The air regulator of a benchtop machine stands beside the side wall, mostly above its top edge. This part holds it there.

1. Datum: the lower front thread in the wall. The wall has four M4 threads, 81 mm apart along it and 109.5 mm apart in height. Its top edge is 117 mm above the datum. Between the lower and upper threads, from 8.5 to 106.5 mm above the datum, its outer face is sunk by 1.5 mm.
2. The regulator has two M5 threads in its flat back, 53 mm behind the datum, 124 and 164 mm above it. Its body runs from 10 mm in front of the datum to 90 mm behind, and from 116 to 223 mm above.
3. It weighs 0.72 kg. The hose, 191 mm above the datum, may be tugged outward with 100 N.
4. Indoor workshop; 200 pieces a year.

Both neighbours are flat and in line where the plate bears on them, and it bridges the sunk field of the wall, so a flat plate does the job and no fold is needed. I cut it by laser from 4 mm S235, 105 mm wide and 237 mm high, with 5 mm corners, and powder coat it.

The hose tug bends the plate most at the upper wall screws, 81.5 mm below the hose: 100 N x 81.5 mm = 8.2 N m. Less its two holes, the section there is 96 x 4 mm, with a modulus of 256 mm³. That gives 32 MPa, so 4 mm is ample.

The regulator's screws come from the wall side. The lower one is 7 mm above the wall's edge, so an M5 button head of 9.5 mm clears it by about 2 mm. Four 4.5 mm holes take the wall screws, two of 5.5 mm the regulator's.

The part in CadQuery (millimetres):

```python
"""Air bracket. The wall's face lies on x = 0, y runs to the rear and z up. The datum, the lower front wall screw, is at y = -40.5, z = 28."""

from itertools import product as every
import cadquery as cq

CLEAR = {3: 3.4, 4: 4.5, 5: 5.5, 6: 6.6, 8: 9}
AIR_Y, AIR_Z, AIR_T = (1290, 1395), (18, 255), 4
AIR_SCREW_Y, AIR_SCREW_Z = (1302, 1383), (28, 137.5)
REGULATOR_SCREW_Y, REGULATOR_SCREW_Z = 1355, (152, 192)

shift = -sum(AIR_Y) / 2

bracket = (
    cq.Workplane("YZ")
    .center(0, sum(AIR_Z) / 2)
    .rect(AIR_Y[1] - AIR_Y[0], AIR_Z[1] - AIR_Z[0])
    .extrude(-AIR_T)
    .edges("|X")
    .fillet(5)
    .faces(">X")
    .workplane(origin=(0, 0, 0))
    .pushPoints([(y + shift, z) for y, z in every(AIR_SCREW_Y, AIR_SCREW_Z)])
    .hole(CLEAR[4])
    .faces(">X")
    .workplane(origin=(0, 0, 0))
    .pushPoints([(REGULATOR_SCREW_Y + shift, z) for z in REGULATOR_SCREW_Z])
    .hole(CLEAR[5])
)

result = bracket
```
